We need a visible ring at the foot of each of a table clock's two posts, where brass meets painted beech. From above, a 9 mm post's flat shoulder presses on it. The post's M6 stud passes through it and on through a 6.5 mm hole in the wood. A nut below pulls the stack together with 830 N. Keep the pressure on the wood below 8 MPa. The stud is 26 mm long, and the wood and fasteners below take 20.4 mm of it, so up to 5 mm is free for the ring. It should look like part of the post. Indoor use, no motion. Two a clock makes 10,000 a year.

Without a ring, the 9 mm shoulder would bear on only 30 mm² round the hole: 27 MPa, which crushes beech. At 15 mm across, less the broken edge, the ring covers 130 mm² and brings this to 6.4 MPa.

It is 3.5 mm high. The ring overhangs the shoulder by 3 mm, so it is thicker than its overhang and spreads the load without dishing. The stud still stands 2 mm through the nut.

C360 brass matches the post and turns freely. At 10,000 a year the rings are turned, drilled and parted from bar, then faced to length. The 6.4 mm bore clears the stud. Both outer edges have a 0.3 mm chamfer, so that the lower one doesn't cut the paint.

CAD program (FreeCAD, mm):

```python
"""Collar."""

import FreeCAD as App
import Part
from FreeCAD import Vector

COLLAR_D, COLLAR_H = 15, 3.5
COLLAR_BORE = 6.4
COLLAR_EDGE = 0.3

collar = Part.makeCylinder(COLLAR_D / 2, COLLAR_H)
rims = [e for e in collar.Edges if isinstance(e.Curve, Part.Circle)]
collar = collar.makeChamfer(COLLAR_EDGE, rims)
collar = collar.cut(Part.makeCylinder(COLLAR_BORE / 2, COLLAR_H + 2, Vector(0, 0, -1)))

result = collar
Part.show(result)
```
